Each of a slide's two air cylinders needs its rear end shut, in a way that can be opened again for service. All depths below are measured from the body's rear face.

- The bore is 13 mm wide to a depth of 4.5 mm, and 12.3 mm beyond. The narrower part begins with a lead-in at 30° to the axis, 12.7 mm wide at its mouth.
- A bore circlip lies in front of the cover; its inner face is at depth 3.
- An air hole opens into the bore from depth 8.75 and must not be covered.
- The piston stays more than 15 mm from the rear face.
- Sealing is by an O-ring, 10.5 mm inside, 1 mm cord.
- Working pressure 7 bar, proof 12 bar, which is 143 N on the cover.
- Filtered air, -20 to 70 °C.
- 10,000 are needed a year.

Nothing passes through this end, so the cover is a solid plug, turned in one clamping from 6061-T6 bar and anodised.

The circlip and the step in the bore leave 1.5 mm between them. A flange of 1.4 mm fills that with 0.1 mm of play, and at 12.9 mm diameter it drops freely into the mouth. Air pushes the flange against the circlip.

For service the table is run out, the air is shut off and vented, and the circlip is taken out. The cover's outer face has nothing to grip, so air let in gently through the air hole pushes it out into a cloth: 2 bar gives 24 N, against roughly 10 N of drag from the O-ring. One port feeds both cylinders, so the other cover keeps its circlip meanwhile. Its turn comes once the first is back in with its circlip, or the air would escape through the open bore.

The spigot is 12.24 mm across. Its O-ring groove has a 10.7 mm floor and is 1.4 mm wide; in the 12.3 mm bore this squeezes the 1 mm cord by 20%. A 1 mm land on each side supports the ring. The whole cover is then 4.8 mm long and ends at depth 7.8, almost 1 mm short of the air hole. A 0.3 mm chamfer on the inner edge starts it in the bore, and the bore's lead-in presses the O-ring, 12.7 mm across in its groove, down to size.

The part in CadQuery (millimetres):

```python
"""Back cover 12.

Its outer face lies on z = 0, which is 3 mm inside the body's rear face, and z runs into the bore.
SIZES holds the sizes of the whole slide in pairs, for bore 12 and bore 6; this cover takes the first of each.
"""

import cadquery as cq

SIZES = dict(
    # Body
    mouth_d=(13, 8),  # seat of cover flange and circlip
    cover_bore=(12.3, 6.6),  # each end of a bore is opened out past its port, so that no seal is squeezed over a drilling
    # Cylinder
    o_groove=((10.7, 1.4), (5, 1.4)),  # floor and width, for a squeeze of 20%
    cover_land=(1, 0.9),  # each side of a cover's O-ring
    back_flange=(1.4, 0.8),
)
LEAD_IN = 0.3  # chamfer where a part is pushed in
ROD_PLAY = 0.1
COVER_PLAY = 0.06


def unit(column):
    """One column of SIZES, and the sizes that follow from it."""
    s = {name: both[column] for name, both in SIZES.items()}
    # Cylinder
    s["back_cover_l"] = s["back_flange"] + 2 * s["cover_land"] + s["o_groove"][1]
    return s


LARGE = unit(0)


def groove(part, inner_d, outer_d, start, width):
    """Cuts a square groove round the axis."""
    ring = cq.Workplane("XY", origin=(0, 0, start)).circle(outer_d / 2).circle(inner_d / 2).extrude(width)
    return part.cut(ring)


s = LARGE
flange = s["back_flange"]
length = s["back_cover_l"]

flange_d, spigot_d = s["mouth_d"] - ROD_PLAY, s["cover_bore"] - COVER_PLAY
cover = (
    cq.Workplane("XY")
    .circle(flange_d / 2).extrude(flange)
    .union(cq.Workplane("XY").circle(spigot_d / 2).extrude(length))
    .faces(">Z").edges().chamfer(LEAD_IN)
)
cover = groove(cover, s["o_groove"][0], s["cover_bore"], flange + s["cover_land"], s["o_groove"][1])

result = cover
```
